If the pump of a waste-water tank fails, 12 l/min of slurry keeps running in. We need an overflow that passes all of it before the tank leaks at its screw holes.

Heights count from the underside of the tank's 2 mm floor. The screws in the tank's side walls are at 197 mm, the tank's rim at 225 mm. Inside, the tank measures 1,264 × 274 mm, and it should hold as much as possible before it overflows.

The water may leave through the floor, 300 mm left of the middle and 215 mm behind the machine's front. Below lies a loose tray with its rim at −30 mm and a drain straight under that point. The tank is a drawer: it slides 200 mm forward with your part in it, over the tray's rim and over a front plinth that ends at −25 mm. Order 24 a year.

A plain standpipe has nothing that can stick, so it works whenever the pump fails. It is cut from stainless 304 tube, 40 mm outside with a 2 mm wall, and welded into the tank's floor.

The upper rim acts as a round weir. With a 36 mm bore and 10 mm of water over it, it passes about 1.84 × π × 0.036 × 0.010^1.5 = 0.00021 m³/s, or 12.5 l/min, just above the inflow.

The rim stands at 165 mm. With those 10 mm the water reaches 175 mm and stays 22 mm under the screws' axes. Below the rim the tank holds 1,264 × 274 × 163 mm = 56 litres.

At the foot the pipe reaches 15 mm below the floor, so water drops clear instead of creeping along the tank's underside. That end still passes 10 mm over the plinth and 15 mm over the tray's rim. Total length is 180 mm.

CAD program (CadQuery, mm):

```python
"""Overflow pipe. If the pump fails, it passes the whole flow with 10 of head, 22 under the screws in the tank's side walls.

z = 0 is the pipe's lower end, 15 below the underside of the tank's floor"""

import cadquery as cq

SHEET = 2
OVERFLOW_D = 36
OVERFLOW_Z = (160, 340)  # both ends above the works' floor; the underside of the tank's floor is at 175


def make_ring(bore, outside, width):
    """A plain tube that stands on z = 0."""
    return cq.Workplane("XY").circle(outside / 2).circle(bore / 2).extrude(width)


result = make_ring(OVERFLOW_D, OVERFLOW_D + 2 * SHEET, OVERFLOW_Z[1] - OVERFLOW_Z[0])
```
